Up front on the rover's deck, a bar has to carry the lidar across two lengthwise rails. Labs will want to add small sensors beside it, at places we can't foresee.

Datum is the middle of the bar's seat on the rails' tops. The rails' outer faces are 181 mm to either side. One M5 bolt comes up through each rail, 151 mm from the middle, and its tip ends 8 mm above the seat. The lidar's plate is held by two M5 screws 88 mm apart. Four screw heads hang 3 mm below that plate, starting 17 mm fore and aft of the centre line. A box wall stands 16 mm behind the centre line. The lidar with its plate is 43 mm high and must stay under an opening's edge 75 mm above the seat.

Both ends get 3 mm caps. Lidar and plate weigh about 0.2 kg; allow 5 g of shock. It is out in the rain. 60 a year.

Ten newtons of shock load decide nothing here. Free places for later sensors do, so the bar is slotted 20 × 20 mm aluminium profile, sawn to length. M5 slot nuts then take the lidar's plate, and anything else, anywhere along it.

At 20 mm square it passes between the plate's hanging screw heads and clears the box wall by 6 mm. Its height puts the lidar's top at 63 mm, 12 mm below the opening's edge.

The length is 354 mm. With both caps it measures 360 mm and ends 1 mm inside the rails' outer faces.

The bolts from below grip slot nuts in the lower slot. That slot is only 6.1 mm deep, and the tips rise 8 mm, so they would strike its floor before they clamp. Two 5.5 mm holes, drilled 9 mm deep at 151 mm from the middle, give them room and also fix the bar's place.

The model, in CadQuery:

```python
"""Cross rail. The origin is the bar's middle, 10 mm above its seat; z runs along the bar, and y points down."""

import cadquery as cq

PROFILE, PROFILE_CORE, SLOT_W, SLOT_LIP, SLOT_DEEP = 20, 4.2, 6.2, 1.8, 6.1  # 20 mm profile, slot 6
RAIL_Y = 161
CROSS_RAIL_L = 354
INNER_SLOT = RAIL_Y - PROFILE / 2
CLEAR = {2: 2.2, 3: 3.4, 4: 4.5, 5: 5.5, 6: 6.6}


def both_sides(corners):
    return corners + [(-x, y) for x, y in corners[::-1]]


def blind(d, depth):
    """A hole that ends in the drill's point."""
    return (
        cq.Workplane("XY")
        .polyline([(0, 0), (d / 2, 0), (d / 2, -depth), (0, -depth - 0.3 * d)])
        .close()
        .revolve(360, (0, 0, 0), (0, 1, 0))
    )


SLOT = both_sides([(SLOT_W / 2, 0), (SLOT_W / 2, -SLOT_LIP), (5.5, -SLOT_LIP), (5.5, -3.4), (2.8, -SLOT_DEEP)])

BOLT_ROOM = 9  # for the tips of its two bolts

rail = (
    cq.Workplane("XY")
    .box(PROFILE, PROFILE, CROSS_RAIL_L)
    .edges("|Z")
    .fillet(1.5)
)

slot = (
    cq.Workplane("XY", origin=(0, PROFILE / 2, 0))
    .polyline(SLOT)
    .close()
    .extrude(CROSS_RAIL_L / 2, both=True)
)
for a in (0, 90, 180, 270):
    rail = rail.cut(slot.rotate((0, 0, 0), (0, 0, 1), a))

rail = rail.cut(cq.Workplane("XY").circle(PROFILE_CORE / 2).extrude(CROSS_RAIL_L / 2, both=True))

for s in (-1, 1):
    rail = rail.cut(blind(CLEAR[5], BOLT_ROOM).translate((0, PROFILE / 2, s * INNER_SLOT)))

result = rail
```
